Front and back of a pneumatic head are closed by removable plates that keep soil, water and fingers from the moving slide. One plate should fit both faces, so 50 are needed a year. Heights are from the plate's lower edge.

- It lies on two side plates whose outer faces are 188 mm apart. M4 threads are 88 mm to either side of the middle, at 20, 140 and 230 mm.
- The head ends at 267 mm, with a solid block over the top 20 mm.
- At the front a vacuum ejector is screwed through the plate into that block, by M4 screws 14 and 32 mm to one side of the middle, at 257 mm.
- At the front, a separate shield in the same plane has a tongue 114 mm wide that rises to 24 mm. At the back, a panel 5 mm behind the plate covers its lowest 40 mm.

A flat plate is enough, because the side plates already give it a seat on both edges. I cut it from 2 mm stainless 304, which needs no paint where screws and wet hands keep scratching it. The laser makes the outline and all holes in one go.

It is 188 × 267 mm, flush with the head. A notch 116 mm wide and 25 mm high lets the shield's tongue in, with 1 mm around it. At the back, the panel covers this notch.

Eight holes of 4.5 mm give the M4 screws some play against threads in separate plates. Two of them serve the ejector. On the back they have no use, but they lie over the solid block, so they open no way into the head, and one drawing covers both faces. Corners are rounded to 1 mm.

The model, in build123d:

```python
"""Head cover."""

from build123d import *

TUBE_S = 20
POST_Y = 105
INSIDE_Y = POST_Y - TUBE_S / 2
STUD_HEAD, STUD_SUNK = 17.9, 0.3  # a countersunk head to ISO 10642, and how deep it lies under the surface
HEAD_TOP = 357
SIDE_T = 12
SHIM_T = 1  # a shim on each side of the head
HEAD_HALF = INSIDE_Y - SHIM_T
SIDE_Y = HEAD_HALF - SIDE_T / 2
BLOCK_H = 20
COVER_T, COVER_Z, COVER_NOTCH_W, COVER_NOTCH_H, COVER_SCREW_ZS = 2, 90, 116, 25, (110, 230, 320)
EJECTOR_SCREW_YS = (-32, -14)
PZ = (0, 0, 1)
UP, DOWN = (Align.CENTER, Align.CENTER, Align.MIN), (Align.CENTER, Align.CENTER, Align.MAX)
SIDES = (-1, 1)
BREAK = 0.5  # lead-in on turned ends and reamed holes
DRILL_POINT = 0.3  # in diameters
PITCH = {3: 0.5, 4: 0.7, 5: 0.8, 6: 1, 8: 1.25, 10: 1.5, 16: 1.5}
CLEAR = {3: 3.4, 4: 4.5, 5: 5.5, 6: 6.6, 8: 8.5, 10: 10.5, 16: 16.2}


def core_depth(hole):
    """How deep the tap drill goes under a blind thread."""
    return hole.depth + 3 * PITCH[hole.d]


def bore(holes):
    """Cuts drilled, reamed and tapped holes into the part that is being built."""
    for hole in holes:
        with Locations(Plane(hole.at, z_dir=hole.along)):
            Cylinder(hole.d / 2, hole.depth, align=UP, mode=Mode.SUBTRACT)
            if hole.kind == "blind":
                Cylinder((hole.d - PITCH[hole.d]) / 2, core_depth(hole), align=UP, mode=Mode.SUBTRACT)
            if hole.kind == "port":
                with Locations((0, 0, hole.depth)):
                    Cone(hole.d / 2, 0, DRILL_POINT * hole.d, align=UP, mode=Mode.SUBTRACT)
            if hole.kind == "sunk":
                Cone(STUD_HEAD / 2 + STUD_SUNK, 0, STUD_HEAD / 2 + STUD_SUNK, align=UP, mode=Mode.SUBTRACT)
            if hole.kind == "ream":
                Cone(hole.d / 2 + BREAK, hole.d / 2, BREAK, align=UP, mode=Mode.SUBTRACT)
                with Locations((0, 0, hole.depth)):
                    Cone(hole.d / 2, hole.d / 2 + BREAK, BREAK, align=DOWN, mode=Mode.SUBTRACT)


def plate(outline, t, corner=0, holes=(), drilled=()):
    """A flat piece on z = 0 from its outline; holes, as (x, y, d), are cut with it, the drilled ones afterwards."""
    with BuildPart() as piece:
        with BuildSketch() as blank:
            Polygon(*outline, align=None)
            if corner:
                fillet(blank.vertices(), corner)
            for x, y, d in holes:
                with Locations((x, y)):
                    Circle(d / 2, mode=Mode.SUBTRACT)
        extrude(amount=t, dir=PZ)
        bore(drilled)
    return piece.part


def mirrored(half):
    """An outline that is symmetric about x = 0, from its right half."""
    return [*half, *[(-x, y) for x, y in reversed(half)]]


top, notch = HEAD_TOP - COVER_Z, COVER_NOTCH_W / 2
screws = [(s * SIDE_Y, z - COVER_Z) for s in SIDES for z in COVER_SCREW_ZS] + [(y, top - BLOCK_H / 2) for y in EJECTOR_SCREW_YS]

result = plate(mirrored([(notch, COVER_NOTCH_H), (notch, 0), (HEAD_HALF, 0), (HEAD_HALF, top)]), COVER_T, 1, [(y, z, CLEAR[4]) for y, z in screws])
```
